This frame of a hand flaring tool ties a pressing screw to the bar that grips the tube. The bar is 31.75 mm wide and 10 to 16 mm thick, its ends are closed off, and the frame must go on from above and hold under it with no loose parts. Measured up from the bar's underside, on the screw's axis, a 20 mm cone with a flat back must stop at 43 mm, and the screw's 14.5 mm head at 62 mm. The screw is M12 x 1.5, right hand, tightened clockwise from above; its last 2.5 mm below the head is plain, 10.9 mm in diameter. Thrust reaches 10 kN, shared by the bar's two sides. The frame should weigh under 250 g and resist damp. The maker has a forge, needs 50,000 a year and cannot cut hardened steel.

The frame has to drop over the bar and then hook under it, so I use a twist lock. The legs are 37 mm apart. Each has an 18 mm high pocket with a 45 degree back wall; the walls are 31.8 mm apart and stop the twist. Each ledge takes 5 kN on about 70 mm², or 71 MPa, and is 6.5 mm thick.

At this volume I drop forge it in C45. The parting line steps 4 mm at each leg, so each die forms one pocket without an undercut. The ledges are milled flat, since 4 degrees of draft would leave the bar on an edge. Waisted arms with a thin outer rib save weight.

The 21 mm boss is faced at both ends as the two stops. A 12.2 mm counterbore, 3 mm deep, takes the screw's plain shank, which would jam in the thread. Tapping comes before the quench, and chrome last.

The part in build123d (millimetres):

```python
"""Yoke. The forging with its tips and ledges milled, and its boss faced at both ends, countersunk and tapped.

Y runs up the screw's axis from the leg tips, so the bar's underside lies at Y = 6.5.
"""

from build123d import *

DRAFT = 4  # the legs' sides keep their draft and parting ridge
EDGE_R, BLEND_R, BREAK_R, STOCK = 1.5, 1.5, 1, 1
LEG_IN, LEG_OUT, LEG_LEN, LEG_T = 18.5, 34, 31.5, 17
COLLAR_IN, LEDGE_H, POCKET_H = 14.5, 6.5, 18
POCKET_ANGLE, PARTING_STEP = 45, 4  # twisted home, the pockets' walls lie against a flaring bar 1 1/4 inch wide
LEDGE_STOCK, LEDGE_CUT = 1.8, 5  # the ledges are milled flat and square to the screw, right into the corner
WINDOW_W, WINDOW_TOP, WINDOW_R = 30, 50, 2.5
ARM_T, ARM_R, SHOULDER_R, WAIST_R = 11, 2, 14, 25
ARM_FOOT, ARM_WAIST, ARM_SHOULDER, ARM_ROOT = (26.5, 30), (24.5, 41), (24.5, 57), (8, 65)
RIB_T, RIB_CORNER, RIB_R, RIB_EDGE_R = 4, (29, 67), 19, 1
BOSS_D, BOSS_BOTTOM, BOSS_TOP, BOSS_STOCK = 21, 49.5, 68.5, 1.5
THREAD_D = 12
COUNTERSINK_D = 13.5
SPOT_FACE_D = 21  # a flat stop for the cone's back
RELIEF_D, RELIEF_H = 12.2, 3  # counterbore for the run-out of the screw's thread
WALL = Plane(Location((LEG_IN, 0, -PARTING_STEP), (0, -POCKET_ANGLE, 0)))  # the back of the right pocket
BOTH_LEGS = Rot(0, 0, 0), Rot(0, 180, 0)


def sharp_edges(part):
    """Edges at which two faces meet at a real angle, so no parting lines or blends."""
    sides = {}
    for face in part.faces():
        for edge in face.edges():
            sides.setdefault(edge, []).append(face.normal_at(edge @ 0.5))
    return ShapeList(edge for edge, n in sides.items() if len(n) == 2 and n[0].get_angle(n[1]) > 20)


def make_leg():
    """Right leg as forged: a block with a collar and a slanted pocket, parted at the pocket's lower edge."""
    parting = Plane.XY.offset(-PARTING_STEP)
    collar, ledge = LEDGE_H + POCKET_H, LEDGE_H + LEDGE_STOCK
    with BuildPart() as leg:
        with BuildSketch(parting) as outline:
            Polygon((LEG_IN, -STOCK), (LEG_OUT, -STOCK), (LEG_OUT, LEG_LEN), (COLLAR_IN, LEG_LEN), (COLLAR_IN, collar), (LEG_IN, collar), align=None)
        extrude(outline.sketch, LEG_T / 2 + PARTING_STEP, taper=DRAFT)
        extrude(outline.sketch, PARTING_STEP - LEG_T / 2, taper=DRAFT)
        with BuildPart(mode=Mode.SUBTRACT):
            with BuildSketch(parting), Locations((0, ledge)):
                Rectangle(LEG_OUT, collar - ledge, align=Align.MIN)
            extrude(amount=LEG_T, taper=-DRAFT)
            split(bisect_by=WALL)
        fillet(sharp_edges(leg.part).filter_by(lambda edge: abs(edge.center().Z + PARTING_STEP) > 0.01), EDGE_R)
    return leg.part


def make_arm():
    """Upper half of the right arm with its rib; its ends lie inside the boss and the collar."""
    root, foot = ARM_ROOT[0], ARM_FOOT[1]

    def exposed(shape):
        return shape.center().X > root + 0.1 and shape.center().Y > foot + 0.1

    def corners(z):
        return sharp_edges(arm.part).filter_by_position(Axis.Z, z - 0.01, z + 0.01).filter_by(exposed)

    with BuildPart() as arm:
        with BuildSketch() as web:
            Polygon((root, foot), ARM_FOOT, ARM_WAIST, ARM_SHOULDER, ARM_ROOT, align=None)
            fillet(web.vertices().sort_by_distance(ARM_WAIST)[0], WAIST_R)
            fillet(web.vertices().sort_by_distance(ARM_SHOULDER)[0], SHOULDER_R)
        extrude(amount=ARM_T / 2)
        with BuildSketch() as rib:
            Polygon((root, foot), (RIB_CORNER[0], foot), RIB_CORNER, (root, RIB_CORNER[1]), align=None)
            fillet(rib.vertices().sort_by_distance(RIB_CORNER)[0], RIB_R)
        extrude(amount=RIB_T / 2)
        with BuildSketch():
            RectangleRounded(WINDOW_W, 2 * WINDOW_TOP, WINDOW_R)
        extrude(amount=ARM_T, mode=Mode.SUBTRACT)
        draft(arm.faces().filter_by(lambda face: abs(face.normal_at().Z) < 0.01).filter_by(exposed), Plane.XY, DRAFT)
        fillet(corners(ARM_T / 2), ARM_R)
        fillet(corners(RIB_T / 2).sort_by(Axis.X)[-1], RIB_EDGE_R)
        fillet(corners(RIB_T / 2), BLEND_R)
    return arm.part


def make_forging():
    """The yoke as forged: the boss is solid, and there is stock on its ends, the ledges and the legs' tips."""
    with BuildPart() as forging:
        # Boss, drafted at both ends
        with Locations(Location((0, BOSS_BOTTOM - 2 * STOCK, 0), (-90, 0, 90))):
            Cylinder(BOSS_D / 2, BOSS_TOP, align=(Align.CENTER, Align.CENTER, Align.MIN))
        split(bisect_by=Plane(Location((0, BOSS_BOTTOM - STOCK, 0), (-90 - DRAFT, 0, 0))))
        split(bisect_by=Plane(Location((0, BOSS_TOP + BOSS_STOCK, 0), (90 + DRAFT, 0, 0))))
        fillet(sharp_edges(forging.part), EDGE_R)
        # One quarter of the arch, blended into the boss and mirrored
        add(make_arm())
        split(bisect_by=Plane.XY)
        fillet(forging.edges().filter_by(Axis.Y).sort_by_distance((ARM_ROOT[0], ARM_SHOULDER[1], ARM_T / 2))[0], BLEND_R)
        split(bisect_by=Plane.YZ)
        mirror(about=Plane.XY)
        mirror(about=Plane.YZ)
        with Locations(*BOTH_LEGS):
            add(make_leg())  # the arms meet the collars without a blend
    return forging.part


top, underside = Plane.ZX.offset(BOSS_TOP), Plane.XZ.offset(-BOSS_BOTTOM)
with BuildPart() as yoke:
    add(make_forging())
    split(bisect_by=Plane.ZX)
    split(bisect_by=top, keep=Keep.BOTTOM)
    with Locations(*BOTH_LEGS), Locations(WALL * Pos(0, LEDGE_H)):
        Box(4 * LEG_T, LEDGE_CUT, LEG_T, align=(Align.CENTER, Align.MIN, Align.MIN), mode=Mode.SUBTRACT)
    with Locations(top):
        CounterBoreHole(THREAD_D / 2, RELIEF_D / 2, RELIEF_H)
    with Locations(underside):
        Cylinder(SPOT_FACE_D / 2, 2 * STOCK, align=(Align.CENTER, Align.CENTER, Align.MIN), mode=Mode.SUBTRACT)
        CounterSinkHole(THREAD_D / 2, COUNTERSINK_D / 2, counter_sink_angle=90)
    # Tumbling rounds the rims of the milled faces
    for y in (0, BOSS_BOTTOM):
        fillet([edge for face in yoke.faces().filter_by_position(Axis.Y, y - 0.01, y + 0.01) for edge in face.outer_wire().edges()], BREAK_R)

result = yoke.part
```
